This rail closes the foot of a cabinet case between two posts and carries three sliding doors, 50 kg together, with up to 85 N on a wheel. It serves both the lower and the upper case; 600 are needed a year, for heated rooms.

Sizes in mm from the middle of its lower front edge (x along, y back, z up):
- Post faces at x = ±915, each with two 8 mm dowels at y = 15 and 45, z = 21, reaching 18 into the rail.
- Two door tracks, 10 wide and 8 high, centred on y = 11.25 and 39.75, their tops at z = 42.
- An 18 thick floor starts at y = 60, its top at z = 42. Its front edge needs support.
- At x = ±220 and ±880, y = 26, a 4 mm hexagon key must pass down in the lower case, and a 5 mm countersunk screw in the upper.
- In the lower case, 8 mm dowels rise 18 from below at x = ±260, y = 30.

The rail must locate the tracks and carry wheels, so I saw it from solid oak, 1830 long, 60 deep and 42 high, with the grain along it. The track grooves are 10.2 wide and 8 deep, which leaves 34 of wood under them. They run right through, since the posts close their ends.

A ledge behind, 15 wide and 24 high, carries the floor's edge and brings its top level with the rail.

The land between the grooves is 18.3 wide. A 5.5 hole with a 10 countersink fits there, clear of both tracks, and passes either the key or the screw. That lets one rail serve both cases; the upper one simply leaves the lower dowel holes empty. Dowel holes are 19 deep, 1 more than the dowels need. The top front edge is rounded to 2 mm.

The part in CadQuery (millimetres):

```python
"""Bottom rail. A rail of the face frame, grooves up. The bottom rail has a ledge for the floor."""

import cadquery as cq

WIDTH, OVERHANG = 2000, 25
POST = 60
RAIL_H = 42
ARRIS_R = 2
PLY = 18
FIT = 0.2
LEDGE = 15
CASE_X = WIDTH / 2 - OVERHANG  # outer face of a side
OPEN_X = CASE_X - POST  # edge of the opening
FLOOR_Z = RAIL_H - PLY
FRONT_FOOT_XS = (-880, -220, 220, 880)
FRONT_FOOT_Y = 26
DOWEL_D, DOWEL_L, DOWEL_SHORT = 8, 30, 12  # the short end goes into a board's face
DOWEL_LONG = DOWEL_L - DOWEL_SHORT
FRAME_DOWEL_YS, FRAME_DOWEL_Z = (15, 45), RAIL_H / 2
STACK_MID_X = 260
STACK_DOWEL_Y = POST / 2
RAIL_SCREW = (5, 60)
CLEAR = {3: 3.4, 3.5: 4, 4: 4.5, 5: 5.5}
TUBE_WALL = 2
DOOR_YS = (4.5, 33)  # faces of the centre door and the outer doors
TRACK_W = 10
TRACK_H = 8
FORK_T = 9.5
RUN_Y = TUBE_WALL + FORK_T / 2  # plane of the wheels
LANES = [y + RUN_Y for y in DOOR_YS]

length = 2 * OPEN_X

rail = (
    cq.Workplane("XY")
    .box(length, POST, RAIL_H, centered=(True, False, False))
    .faces("<Y")
    .edges(">Z")
    .fillet(ARRIS_R)
)

for end in (-1, 1):
    dowels = (
        cq.Workplane("YZ", origin=(end * OPEN_X, 0, 0))
        .pushPoints([(y, FRAME_DOWEL_Z) for y in FRAME_DOWEL_YS])
        .circle(DOWEL_D / 2)
        .extrude(-end * (DOWEL_LONG + 1))
    )
    rail = rail.cut(dowels)

ledge = (
    cq.Workplane("XY", origin=(0, POST, 0))
    .box(length, LEDGE, FLOOR_Z, centered=(True, False, False))
)
tracks = (
    cq.Workplane("XY", origin=(0, 0, RAIL_H - TRACK_H))
    .pushPoints([(0, y) for y in LANES])
    .rect(length, TRACK_W + FIT)
    .extrude(TRACK_H)
)
rail = rail.union(ledge).cut(tracks)

# the holes between the tracks pass the feet's key in the base, and screws in the hutch
rail = (
    rail.copyWorkplane(cq.Workplane("XY", origin=(0, 0, RAIL_H)))
    .pushPoints([(x, FRONT_FOOT_Y) for x in FRONT_FOOT_XS])
    .cskHole(CLEAR[RAIL_SCREW[0]], 2 * RAIL_SCREW[0], 90)
)
stack_dowels = (
    cq.Workplane("XY")
    .pushPoints([(x, STACK_DOWEL_Y) for x in (-STACK_MID_X, STACK_MID_X)])
    .circle(DOWEL_D / 2)
    .extrude(DOWEL_LONG + 1)
)

result = rail.cut(stack_dowels)
```
